- A bar that slides out of a bureau's front to hold up the open writing flap, and back in when the desk is shut.
- Datum: case front y = 0 (back is +), the bar's underside z = 0, its centre line x = 0.
- It passes an opening 24 mm wide and 40 mm high in a 25 mm thick front board, with 3 mm corner radii. Behind is a channel 24 mm wide with its ceiling at z = 38.7. The case back is at y = 468.
- Travel: 250 mm. The channel's floor has a slot 12 mm wide, from y = 165.4 to 424.5, for a stop with a 9.1 mm head.
- Fully out, it takes up to 430 N downwards at y = -250, through a leather pad 16 x 22 mm glued on top.
- A small metal knob with a shank 3.9 mm in diameter and 15 mm long goes in the front end.
- Moved by one finger; it must not stick in damp weather.
- Two per bureau, 80 a year.

Fully out, the bar is a cantilever over the front board. It is walnut, 22 x 38 mm, standing on edge. The stress is 430 x 250 / (22 x 38² / 6) = 20 MPa, far below walnut's strength of about 100, so bending matters more. The tip sinks about 4 mm. A square bar of the same area would sink over 6 mm.

It is 465 mm long, from 3 mm in front of the case to 6 mm short of the back. With 250 mm drawn, 212 mm stays inside the case to hold the tail down.

The width leaves 1 mm on each side, and the height 0.7 mm under the ceiling, for damp weather. The long edges are rounded to 3 mm to match the opening. The bar is oiled, not varnished, so that it slides.

A pilot hole in the underside at y = 420 takes a pan-head screw, which meets both ends of the slot. The knob's hole is 4 mm wide and 16 mm deep, which leaves room for epoxy in the end grain.

CAD program (FreeCAD, mm):

```python
"""Loper."""

import FreeCAD as App
import Part
from FreeCAD import Vector

CORNER = 3
LOPER_W = 22
LOPER_H = 38
LOPER_PROUD = 3
LOPER_L = 465
STOP_SCREW = (4.8, 25)
STOP_Y = 420
STOP_OUT = 5
KNOB_BORE = 4
KNOB_SHANK_L = 15
PILOT = {2: 1.6, 3: 2.1, 3.5: 2.5, 4: 2.8, 4.8: 3.4}

loper = Part.makeBox(LOPER_W, LOPER_L, LOPER_H, Vector(-LOPER_W / 2, -LOPER_PROUD, 0))
long_edges = [
    e
    for e in loper.Edges
    if abs(e.Vertexes[0].Point.y - e.Vertexes[1].Point.y) > LOPER_L / 2
]
loper = loper.makeFillet(CORNER, long_edges)  # round corners

knob_bore = Part.makeCylinder(
    KNOB_BORE / 2,
    KNOB_SHANK_L + 1,
    Vector(0, -LOPER_PROUD, LOPER_H / 2),
    Vector(0, 1, 0),
)
stop_pilot = Part.makeCylinder(
    PILOT[STOP_SCREW[0]] / 2,
    STOP_SCREW[1] - STOP_OUT + 1,
    Vector(0, STOP_Y, 0),
)

result = loper.cut(knob_bore).cut(stop_pilot)
Part.show(result)
```
